A ball-screw ram on a subsea arm needs its outer tube, which guides the nut's carrier and keeps oil in and sea water out. From the tube's rear face, a bearing sleeve of 39.96 mm, with an O-ring and a 0.6 mm chamfer at its front, enters 11 mm, and pushes forward on the tube with up to 4.3 kN when the rod pulls. The plate behind has six holes for M4 screws on a 47.5 mm circle. A 33.9 mm carrier slides inside; its 5 mm wide key reaches 19 mm from the axis and holds 6 N m. The rod's gland starts 164 mm from the rear face and is 22 mm long: first 10 mm of M42 x 1 thread, then a 44.9 mm land with an O-ring. The tube passes through a 55.4 mm hole in a clamp plate. Oil inside is 0.4 bar over the sea. Annual quantity: 30.

With the pressure balanced, screws and threads decide the wall. I turn the tube from 6061-T6, 55 mm outside and 186 mm long, and anodise it. At the rear the M4 threads, 10 mm deep, lie between the 40 mm seat and the outside with 1.75 mm of metal on each side.

The 34 mm bore gives the carrier 0.1 mm of play. The step between seat and bore, less the keyway and the sleeve's chamfer, takes the 4.3 kN on 260 mm2, or 17 MPa, and passes it to the six screws at about 720 N each.

A 5.1 mm keyway reaches 19.3 mm from the axis, 0.3 mm above the key. It stays inside the radius of the end seats, so a broach can run straight through. At the front the 45 mm gland seat is wider than the M42 thread behind it, so the O-ring never crosses the thread. The 34 mm bore, the thread and the gland seat are bored from the front in one set-up. The rear seat opens the other way, behind the narrower bore, so the tube is then turned round and trued on the 34 mm bore to keep the seats in line.

The part in CadQuery (millimetres):

```python
"""Slew tube."""

from math import radians, tan
import cadquery as cq

PITCH = {2.5: 0.45, 3: 0.5, 4: 0.7, 5: 0.8, 6: 1, 8: 1.25, 10: 1.5}
PLAY = 0.1
SLEW_TUBE, SLEW_TUBE_LENGTH, SLEW_TUBE_CIRCLE = 55, 186, 47.5
TUBE_BORE = 34
SEAT = 40
KEYWAY = 5.1
KEYWAY_TO = 19.3
HOUSING_Z = (-19, 11)
GLAND = 22
GLAND_THREAD = 42
GLAND_THREAD_LENGTH = 10
GLAND_SEAT = 45
THREAD_RELIEF = 2


def drill_point(diameter):
    return diameter / 2 / tan(radians(59))


def tap_drill(size, pitch):
    return round(size - pitch + 0.001, 1 if size > 3 else 2)


def tapped(size, depth):
    """A blind thread, drilled two pitches deeper."""
    pitch = PITCH[size]
    core, drilled = tap_drill(size, pitch), depth + 2 * pitch
    return (
        cq.Workplane("XZ")
        .polyline([
            (0, 0),
            (size / 2, 0),
            (size / 2, depth),
            (core / 2, depth),
            (core / 2, drilled),
            (0, drilled + drill_point(core)),
        ])
        .close()
        .revolve(360, (0, 0, 0), (0, 1, 0))
    )


housing = HOUSING_Z[1] + PLAY
gland = SLEW_TUBE_LENGTH - GLAND
seat = gland + GLAND_THREAD_LENGTH + 1
relief = gland + THREAD_RELIEF

# A tube with a seat at each end and a thread behind the gland's seat
tube = (
    cq.Workplane("XZ")
    .polyline([
        (SLEW_TUBE / 2 - 0.4, 0),
        (SLEW_TUBE / 2, 0.4),
        (SLEW_TUBE / 2, SLEW_TUBE_LENGTH - 1),
        (SLEW_TUBE / 2 - 1, SLEW_TUBE_LENGTH),
        (GLAND_SEAT / 2 + 0.8, SLEW_TUBE_LENGTH),
        (GLAND_SEAT / 2, SLEW_TUBE_LENGTH - 0.8),
        (GLAND_SEAT / 2, seat),
        (GLAND_THREAD / 2, seat),
        (GLAND_THREAD / 2, relief),
        (GLAND_THREAD / 2 + 0.2, relief),
        (GLAND_THREAD / 2 + 0.2, gland),
        (TUBE_BORE / 2, gland),
        (TUBE_BORE / 2, housing),
        (SEAT / 2, housing),
        (SEAT / 2, 0.8),
        (SEAT / 2 + 0.8, 0),
    ])
    .close()
    .revolve(360, (0, 0, 0), (0, 1, 0))
)

# The keyway between the seats
keyway = cq.Workplane("XY").box(
    KEYWAY_TO, KEYWAY, SLEW_TUBE_LENGTH, centered=(False, True, False)
)

screw = tapped(4, 10).val()
screws = (
    cq.Workplane("XY")
    .polarArray(SLEW_TUBE_CIRCLE / 2, 30, 360, 6)
    .eachpoint(lambda loc: screw.moved(loc), useLocalCoordinates=True)
)

result = tube.cut(keyway)
for hole in screws.vals():
    result = result.cut(cq.Workplane(obj=hole))
```
